A self-driving floor sweeper needs a cross wall behind its nose. The wall ties the chassis together and carries a scanner and a lift actuator. Positions are x from the middle, y rearward from the bumper, z from the floor, in mm.

- Stands on the front deck at z 140, between side plates whose inner faces are at x ±253.
- Carries the 2 mm scanner deck at z 329, held by M5 screws from above at x ±110 and ±220, y 134. Nobody can reach under them.
- Scanner: foot against the front face at y 115, M4 screws at x ±18, z 298.
- Lift actuator: feet against the rear face, M5 screws at x 60, z 218.5 and 305.5. Its axis is 57 behind that face and pushes with up to 400 N vertically.
- Sensor leads with plugs pass on both sides, at x 100 to 220, z 180 to 290.
- Dry, dusty halls; 200 a year.

One bend does most of the work. I take 3 mm 5052 sheet, laser-cut, with the top edge turned rearward into a flange that ends at y 143. The flange carries the scanner deck and stiffens the wall. Its four holes are 6.4 mm, for self-clinching M5 nuts, so the screws need no hand below.

The actuator's 400 N at 57 mm makes 23 N m, which its two screws put into the sheet as a couple. Over the wall's 189 mm height that leaves 121 N at each edge and 9.5 N m at the lower screw. The strip between the windows is 190 mm wide, so the stress is 9.5 N m / 285 mm³ = 33 MPa. That is low enough for sheet softened by welding.

Two 130 mm square windows at x ±160 pass the leads and save mass. Their corners have a 20 mm radius. The wall is welded to deck and side plates and powder-coated with them.

The part in FreeCAD (millimetres):

```python
"""Front wall."""

from math import cos, radians, sin
import FreeCAD as App
import Part
from FreeCAD import Vector

SIDES = (-1, 1)  # left and right, seen from the front
DECK_T = 5
PLATE = 3
THIN = 2
SIDE_IN = 253
WALL_Y = 115
DECK_Z = 135
SHELF_Z = 329
DECK_TOP = DECK_Z + DECK_T
PIVOT_Z = 175
CROSS_BAR = (25, 15)
LIFT_X = 60
ROD_OUT = 28
ACTUATOR_FOOT = 57
ACTUATOR_HOLES = (-8, -95)
Y, Z = Vector(0, 1, 0), Vector(0, 0, 1)
CLEAR = {3: 3.4, 4: 4.5, 5: 5.5, 6: 6.6, 8: 9, 10: 11}  # clearance holes, ISO 273
CLINCH = {4: (5.4, 7.9, 2), 5: (6.4, 8.7, 2), 6: (8.7, 11, 4)}  # self-clinching nuts: shank, body, height


def drill(part, seats, d, depth, inward):
    """Holes into the part, from the seats inward."""
    return part.cut([Part.makeCylinder(d / 2, depth, seat, inward) for seat in seats])


def window(middle, size, radius):
    """A cutter with rounded corners, through the upright plate."""
    x, z = middle
    width, height = size
    box = Part.makeBox(width, PLATE, height, Vector(x - width / 2, WALL_Y, z - height / 2))
    return box.makeFillet(radius, [e for e in box.Edges if e.BoundBox.YLength > PLATE / 2])


def bent_wall():
    """The upright plate with its top flange bent back."""
    inner = PLATE + 1
    outer = inner + PLATE
    centre = Vector(-SIDE_IN, WALL_Y + outer, SHELF_Z - outer)

    def on_bend(radius, angle):
        return centre + Vector(0, radius * cos(radians(angle)), radius * sin(radians(angle)))

    def bend(radius):
        return Part.Arc(*[on_bend(radius, angle) for angle in (180, 135, 90)]).toShape()

    foot_front = Vector(-SIDE_IN, WALL_Y, DECK_TOP)
    foot_back = Vector(-SIDE_IN, WALL_Y + PLATE, DECK_TOP)
    flange_top = Vector(-SIDE_IN, WALL_Y + 28, SHELF_Z)
    flange_under = Vector(-SIDE_IN, WALL_Y + 28, SHELF_Z - PLATE)
    section = Part.Wire([
        Part.makeLine(foot_front, on_bend(outer, 180)),
        bend(outer),
        Part.makeLine(on_bend(outer, 90), flange_top),
        Part.makeLine(flange_top, flange_under),
        Part.makeLine(flange_under, on_bend(inner, 90)),
        bend(inner),
        Part.makeLine(on_bend(inner, 180), foot_back),
        Part.makeLine(foot_back, foot_front),
    ])
    return Part.Face(section).extrude(Vector(2 * SIDE_IN, 0, 0))


SHELF_SCREWS = [Vector(x, WALL_Y + 19, SHELF_Z + THIN) for x in (-220, -110, 110, 220)]
SCANNER = Vector(0, WALL_Y, SHELF_Z - 1)
SCANNER_SCREWS = [SCANNER + Vector(s * 18, 0, -30) for s in SIDES]
LIFT_DRIVE = Vector(LIFT_X, WALL_Y + PLATE + ACTUATOR_FOOT, PIVOT_Z + CROSS_BAR[1] / 2 + ROD_OUT)
ACTUATOR_SCREWS = [LIFT_DRIVE - Vector(0, ACTUATOR_FOOT + PLATE, z) for z in ACTUATOR_HOLES]

p = bent_wall()
for s in SIDES:
    p = p.cut(window((s * 160, 230), (130, 130), 20))
p = drill(p, SHELF_SCREWS, CLINCH[5][0], THIN + PLATE, -Z)
p = drill(p, ACTUATOR_SCREWS, CLEAR[5], PLATE, Y)
p = drill(p, SCANNER_SCREWS, CLEAR[4], PLATE, Y)

result = p
Part.show(result)
```
